Three claws carry a steel drum by the rolled seam round its top, so 1,800 are needed a year. The drum's wall has a radius of 287 mm, and the seam stands 5.5 mm out from it. The claw is fixed to a steel leg 30 mm wide, which has a round-ended pocket 18.6 mm across, 6.6 mm high and 3.5 mm deep. From the claw's load-bearing side the leg runs on 11 mm downward at full width, and there is 29 mm free above. In use the claw tips up about 9° towards the wall. It takes 1.14 kN down from the seam and 1.03 kN outward from the wall, at up to 177 MPa. It slides up painted drums, which it should not cut.

Only 5.5 mm of seam is there to catch, so the lip must follow the wall. I hollow its edge to the drum's 287 mm radius, which makes it 10 mm long at the corners and 9.6 mm in the middle. It then touches over nearly its whole 30 mm width. Tipped 9°, the lower edge slides on the wall and the upper edge stands 6 × sin 9° = 1 mm back, so 4.5 mm still reaches under the seam.

The seam's load at the lip and the wall's push on the lower edge bend the root with about 13 N m. In 6 mm S355 that is 13 000 / 180 = 72 MPa. Laser cutting makes the hollow edge and a 14 × 3 mm tenon together. The tenon places the claw in its pocket for welding. Tumbling and R1 corners blunt the lip for the drum's paint.

CAD program (FreeCAD, mm):

```python
"""Claw. Lip plate. Its face z = 0 is the ledge under the drum's seam, its shoulders x = 0 lie on the foot, and its edge is hollowed to the drum's wall."""

import FreeCAD as App
import Part
from FreeCAD import Vector

LEAD = 0.5  # chamfer that leads the tenon in
DRUM_WALL_R = 287
TUBE = 30
FOOT_W = TUBE
CLAW_W = FOOT_W
CLAW_T = 6  # 13 N m and 72 MPa at its root
CLAW_L = 10  # how far the lip stands in from the foot
CLAW_CORNER = 1
CLAW_HOLLOW = (CLAW_W / 2) ** 2 / (2 * DRUM_WALL_R)  # the lip lies on the drum's wall over its whole width
TENON_W, TENON_L = 14, 3  # it sits in the foot's mortise

lip = Part.makeBox(CLAW_L, CLAW_W, CLAW_T, Vector(0, -CLAW_W / 2, -CLAW_T))
corners = [e for e in lip.Edges if e.CenterOfMass.x > CLAW_L - 0.01 and e.BoundBox.ZLength > CLAW_T / 2]
lip = lip.makeFillet(CLAW_CORNER, corners)

tenon = Part.makeBox(TENON_L, TENON_W, CLAW_T, Vector(-TENON_L, -TENON_W / 2, -CLAW_T))
corners = [e for e in tenon.Edges if e.CenterOfMass.x < -TENON_L + 0.01 and e.BoundBox.ZLength > CLAW_T / 2]
tenon = tenon.makeChamfer(LEAD, corners)

drum = Part.makeCylinder(DRUM_WALL_R, CLAW_T + 2, Vector(CLAW_L - CLAW_HOLLOW + DRUM_WALL_R, 0, -CLAW_T - 1))
claw = lip.fuse(tenon).removeSplitter().cut(drum)

result = claw
Part.show(result)
```
